Right half of a re-enactment helmet's shell, joined to its mirror image at x = 0. Datum: x outwards, y back from the middle of the head oval, z up.

- A 4 mm lining, sewn in with 0.8 mm thread, must leave 210 x 190 mm.
- Visor pivot: crosswise axis at y = 19, z = 138. It needs a 22 mm flat at x = 100.5 for a 5 mm shank, and pulls with up to 750 N.
- The shut visor lands at y = −52, z = 30, where its inside is 92 mm out.
- The visor's brow edge starts at z = 187 and swings 130 mm from the axis. The shell stops it beyond 60 degrees.
- Seven 4 mm studs: 0, 40, 80, 120, 160, 172 and 184 mm round from the nape, 16.5 mm above the rim, the last two 19.5 and 39 mm higher.
- Chin-strap rivet, 3.5 mm: y = −34, z = 106. The visor passes over it.

Rain and sweat; 600 a year.

Lining and head call for 218 x 198 mm inside. I draw the half sideways from 1.6 mm DC01 sheet, 101 mm deep, with no undercut along the pull. The wall is straight up to z = 139 and then domes to 270. Bare DC01 rusts in rain and sweat, so the inside is painted black before the lining is sewn in, and the polished outside must be kept oiled.

The crown leans back 36 mm. That puts it almost 135 mm from the pivot axis, so it catches the brow edge that swings at 130 mm. At y = 19 the wall faces 9 degrees backwards, so a pad is pressed out to give the pivot its square flat. A boss of 20 mm radius stands about 3 mm proud on the cheek and meets the shut visor.

The face opening ends near z = 165, so the visor overlaps it by about 20 mm. Holes are made after drawing: 5.1 mm for the pivot, 4.1 mm for the studs, and 37 stitch holes of 2 mm set 8 mm inside the edges. The strap hole is countersunk outside, so its rivet finishes flush under the visor.

CAD program (CadQuery, mm):

```python
"""Skull right. It lies on the -x side: outwards is -x here."""

from math import cos, hypot, radians, sin, tan
import cadquery as cq

SKULL_T, LINER_T = 1.6, 4
LINER_X, LINER_Y = 190 / 2 + LINER_T, 210 / 2 + LINER_T
HALF_WIDTH, HALF_LENGTH = LINER_X + SKULL_T, LINER_Y + SKULL_T
SHOULDER, HEIGHT, CROWN_BACK = 139, 270, 36  # the dome starts at the shoulder and leans back to the crown, which stops the raised visor
RIM_Z, RIM_SLOPE, CHEEK_Y = 9.5, tan(radians(7)), -70  # the lower edge climbs from the cheek to the nape
OPENING = [(-79, 67), (-83, 118.5), (-93.5, 152.5), (-116.5, 173)]  # y, z of the face opening's edge
BOSS_AT, BOSS_R = (-52, 30), 20  # y, z of a boss in each cheek: the shut visor lands on it, and stays clear of the stitches
STITCH_INSET = 8
STITCH_PITCH = 12
STITCH_HOLE = 2
RIM_STITCHES, FACE_STITCHES = 19, 18  # holes on each side
STRAP_AT = (-34, 106)
VISOR_T, ARM_X, ARM_Y = 1.2, 104, 3  # behind ARM_Y the arms are flat
MASK = [(-5, 142.5, 58, 50), (62, 135, 58, 62), (129, 121, 52, 72), (196, 100, 39.5, 62.5)]  # z, reach, fullness at the front and the cheek
MASK_BOW = 500  # radius at which its front leans back
RIVET_HOLE = 3.6
SINK = 0.8  # the rivets are cropped and peened flush into countersinks, so that visor and skull pass
PIN_Y = 8
PIVOT_Y, PIVOT_Z = 19, 138
PIVOT_L = 3.5
TENON_HOLE = 5.1
DISC_D = 20
PAD_X, PAD_D = ARM_X - PIVOT_L, DISC_D + 2  # pressed flats that bring both pivots into line
SHANK_HOLE = 4.1
STUD_PITCH, STUD_INSET, NAPE_STUDS = 40, 16.5, 4  # on each side of the one at the nape
CHEEK_STUDS, CHEEK_STEP = 2, (12, 19.5)  # each further forward and higher by this
SEAT_GAP = 0.05  # between the boss and the shut visor
RIGHT = (-1, 0, 0)
GIRTH = cq.Edge.makeEllipse(HALF_WIDTH, HALF_LENGTH, angle1=90, angle2=270)  # from the nape round the right side
PIVOT = cq.Plane((-PAD_X, PIVOT_Y, PIVOT_Z), (0, 1, 0), RIGHT)


def oval(centre, a, b):
    """An oval, cut off flat on the +x side."""
    turns = [radians(angle) for angle in range(54, 307, 18)]
    points = [(a * cos(t), b * sin(t)) for t in turns]
    return cq.Workplane("XY", origin=centre).spline(points, parameters=turns).close().val()


def seat(body, start, way):
    """The tangent plane where a ray from outside first meets a body."""
    start, way = cq.Vector(start), cq.Vector(way)
    inside = cq.Edge.makeLine(start, start + way * 60).intersect(body.val())
    hit = min(inside.Vertices(), key=lambda v: (v.Center() - start).Length)
    face = min(body.faces().vals(), key=lambda f: f.distance(hit))
    return cq.Plane(hit.Center(), normal=face.normalAt(hit.Center()))


def punches(planes, d, reach=3):
    return [cq.Solid.makeCylinder(d / 2, 2 * reach, p.origin - p.zDir * reach, p.zDir) for p in planes]


def dome(wall):
    """The skull's form, so far inside its outer face."""
    turns = [radians(7.4 * k) for k in range(13)]  # it closes in a flat 4 across, which is polished away
    rows = [(z, 0, 1) for z in range(SHOULDER - 150, SHOULDER, 15)]
    rows += [(SHOULDER + (HEIGHT - wall - SHOULDER) * sin(t), CROWN_BACK * sin(t) ** 1.6, cos(t)) for t in turns]
    ovals = [oval((0, y, z), (HALF_WIDTH - wall) * size, (HALF_LENGTH - wall) * size) for z, y, size in rows]
    return cq.Workplane(obj=cq.Solid.makeLoft(ovals))


OUTER_DOME = dome(0)


def skull_form(wall):
    r = PAD_D / 2 - wall / 3
    pad = cq.Solid.makeCone(r + 12, r, 10, cq.Vector(0, 0, -10 - wall)).moved(PIVOT.location)
    boss = (
        cq.Workplane(seat(mask(-VISOR_T), (-120, *BOSS_AT), (1, 0, 0)))
        .workplane(offset=-BOSS_R - SEAT_GAP)
        .sphere(BOSS_R - wall, direct=cq.Vector(-1, 0, 0))
    )
    return dome(wall).union(cq.Workplane(obj=pad)).union(boss)


def skull_outline():
    """The skull's side view, drawn out across its right half."""
    corner, nape = ((y, RIM_Z + RIM_SLOPE * y) for y in (CHEEK_Y, 130))
    opening = cq.Workplane("YZ").spline([corner, *OPENING]).val()
    r = 5  # rounds the corner at the cheek
    down = cq.Vector(0, RIM_SLOPE, -1).normalized()
    low, high = 0, 0.1
    for _ in range(40):  # narrows down where the round meets the opening's edge
        u = (low + high) / 2
        start = opening.positionAt(u)
        inward = opening.tangentAt(u).cross(cq.Vector(1, 0, 0))
        centre = start + inward * r
        if (cq.Vector(0, *corner) - centre).dot(down) < r:
            low = u
        else:
            high = u
    foot = centre + down * r
    middle = centre + (down - inward).normalized() * r
    return (
        cq.Workplane("YZ")
        .add(opening.trim(opening.paramAt(u), opening.paramAt(1)))
        .toPending()
        .lineTo(OPENING[-1][0], HEIGHT + 20)
        .lineTo(nape[0], HEIGHT + 20)
        .lineTo(*nape)
        .lineTo(foot.y, foot.z)
        .threePointArc((middle.y, middle.z), (start.y, start.z))
        .wire()
        .extrude(-120)
    )


def on_skull(run, above_rim):
    """The tangent plane on the right half, so far round from the nape."""
    u = run / GIRTH.Length()
    point, along = GIRTH.positionAt(u), GIRTH.tangentAt(u)
    out = along.cross(cq.Vector(0, 0, 1))
    rise = cq.Vector(0, 0, RIM_Z + RIM_SLOPE * point.y + above_rim)
    return seat(OUTER_DOME, point + out * 10 + rise, -out)


def stitch_seats():
    """Stitch holes of the right half: from the nape along the rim, and up round the face opening to the middle of the brow."""
    outside = OUTER_DOME.intersect(skull_outline()).faces("<X")
    face, opening = outside.val(), outside.edges("<Y").val()
    seats = [on_skull((k + 0.5) * STITCH_PITCH, STITCH_INSET) for k in range(RIM_STITCHES)]
    for k in range(FACE_STITCHES):
        u = (k + 0.5) / FACE_STITCHES
        point, along = opening.positionAt(u), opening.tangentAt(u)
        if along.z < 0:  # the edge is followed upwards
            along = -along
        out = face.normalAt(point)
        seats.append(seat(OUTER_DOME, point + out.cross(along) * STITCH_INSET + out * 10, -out))
    return seats


def strap_seat():
    return seat(OUTER_DOME, (-120, *STRAP_AT), (1, 0, 0))


def stud_seats():
    """Vervelles of the right half and the middle."""
    (step, rise), corner = CHEEK_STEP, NAPE_STUDS * STUD_PITCH
    spots = [(k * STUD_PITCH, STUD_INSET) for k in range(NAPE_STUDS)]
    spots += [(corner + k * step, STUD_INSET + k * rise) for k in range(CHEEK_STUDS + 1)]
    return [on_skull(run, high) for run, high in spots]


def skull_holes():
    return [
        (TENON_HOLE, [PIVOT]),
        (SHANK_HOLE, stud_seats()),
        (STITCH_HOLE, stitch_seats()),
        (RIVET_HOLE, [strap_seat()]),
    ]


def make_skull_right():
    tools = [tool for d, seats in skull_holes() for tool in punches(seats, d)]
    countersink = (
        cq.Solid.makeCone(RIVET_HOLE / 2, RIVET_HOLE / 2 + 2 * SINK, 2 * SINK, cq.Vector(0, 0, -SINK))
        .rotate(cq.Vector(0, 0, 0), cq.Vector(0, 0, 1), 45)
        .moved(strap_seat().location)
    )
    return (
        skull_form(0)
        .intersect(skull_outline())
        .cut(skull_form(SKULL_T))
        .cut(cq.Compound.makeCompound(tools))
        .cut(countersink)
    )


def mask(lift):
    """The visor's form without snout and ridges, so far outside its outer face."""
    x, back = ARM_X + lift, 4 * PIN_Y - lift
    sections = []
    for z, reach, front, cheek in MASK:
        w, side = front + 0.8 * lift, ARM_Y - cheek - 0.5 * lift
        reach += lift * hypot(1, z / MASK_BOW)
        ahead = -(16 * reach + ARM_Y + 5 * side) / 10  # puts the curve's middle at its reach
        sections.append(
            cq.Workplane("XY", origin=(0, 0, z))
            .bezier([(x, ARM_Y), (x, side), (w, ahead), (-w, ahead), (-x, side), (-x, ARM_Y)])
            .lineTo(-x, back)
            .lineTo(x, back)
            .close()
            .val()
        )
    return cq.Workplane(obj=cq.Solid.makeLoft(sections))


result = make_skull_right()
```
